- Axle for the guide roller at the top of a forklift mast. It also holds the pad that guides the moving rail sideways.
- Lengths run inward from the outer face of a steel block, 40 mm thick with a 40 mm bore.
- The roller's inner ring, 40 mm bore and 28 mm wide, sits against the block's inner face.
- A pad, 25 mm in diameter and 10 mm long, must present its face at 70 mm and be adjustable from outside by an M12 screw.
- An M10 set screw comes down through the block at 20 mm to keep the axle in.
- Radial load up to 20 kN on the roller; side thrust up to 2.5 kN on the pad.
- It must go in and out by hand, from outside only. Room outside the block: 80 mm diameter.
- 400 a year.

Hand fitting rules out a press fit, so the shank is 39.94 mm in the 40 mm bore. It is turned from 42CrMo4, bored, tapped and blackened.

The roller's 20 kN acts 14 mm beyond the block, which gives 280 N m. The shank has a 13.5 mm hole, and even at the keeper's groove, 34 mm across, it sees only about 75 MPa.

That hole lets the adjusting screw run down the middle. The M12 thread is kept to the outer 22 mm; beyond it the screw passes freely to a pocket of 25.06 mm. The pocket is 9.5 mm deep, so the pad can slide but is still guided.

A groove 10.2 mm wide and 3 mm deep takes the M10 keeper, which resists the pad's outward thrust. A 46 mm head, 4 mm thick, stops the pin at the right depth and gives the adjusting screw's lock nut a face. A chamfer on the inner end leads it through block and roller.

The part in build123d (millimetres):

```python
"""Roller pin. Slides in by hand, and the keeper screw enters its groove; the screw down its middle sets the thrust pad against the moving rail's web.
z = 0 is the block's outer face, and inward is -z."""

from build123d import *

PLAY = 0.06
FLANGE_W = 68
WEB_T = 12
ROLLER = (40, 78, 28)
STUB_COLLAR = 1
ROLLER_REACH = 30
OUTER_Y = 294
OUTER_OUT = OUTER_Y + FLANGE_W / 2
THRUST_PAD, THRUST_SHIM, THRUST_SCREW = (25, 10), 1, (12, 70)  # the pad's diameter and length, the room behind it, and its screw's thread and length
KEEPER = (10, 25)
FREE = {3: 3.4, 4: 4.5, 5: 5.5, 6: 6.6, 8: 9, 10: 11, 12: 13.5, 16: 17.5}  # ISO 273 clearance holes


def profile(plane, points):
    """A closed outline; a third number rounds that corner."""
    with BuildSketch(plane) as sketch:
        Polygon(*[p[:2] for p in points], align=None)
        for p in points:
            if len(p) > 2 and p[2]:
                fillet(sketch.vertices().sort_by_distance((p[0], p[1], 0))[0], p[2])
    return sketch.sketch


def section(points):
    """Half the section of a round piece, as (diameter, z), to be revolved about z."""
    return profile(Plane.XZ, [(p[0] / 2, *p[1:]) for p in points])


WEB_IN = OUTER_Y - WEB_T / 2
BLOCK_T = OUTER_OUT - WEB_IN
KEEPER_GROOVE = ROLLER[0] - 6
PIN_HEAD, PIN_THREAD_L, SEAT_END = (46, 4), 22, STUB_COLLAR + ROLLER[2] - 0.5
PAD_FLOOR = ROLLER_REACH - THRUST_PAD[1]


def roller_pin_section(bore):
    d, end, floor, (head, top) = ROLLER[0] - PLAY, -BLOCK_T - SEAT_END, -BLOCK_T - PAD_FLOOR + THRUST_SHIM, PIN_HEAD
    z0, z1 = [-BLOCK_T / 2 + s * (KEEPER[0] / 2 + 0.1) for s in (-1, 1)]
    pocket, free = THRUST_PAD[0] + PLAY, FREE[THRUST_SCREW[0]]
    return section([(pocket + 1, end), (d - 4, end), (d, end + 2), (d, z0), (KEEPER_GROOVE, z0), (KEEPER_GROOVE, z1), (d, z1), (d, 0), (head, 0), (head, top - 1), (head - 2, top),
                    (bore, top), (bore, top - PIN_THREAD_L), (free, top - PIN_THREAD_L), (free, floor), (pocket, floor), (pocket, end + 0.5)])


with BuildPart() as part:
    revolve(roller_pin_section(THRUST_SCREW[0]), Axis.Z)

result = part.part
```
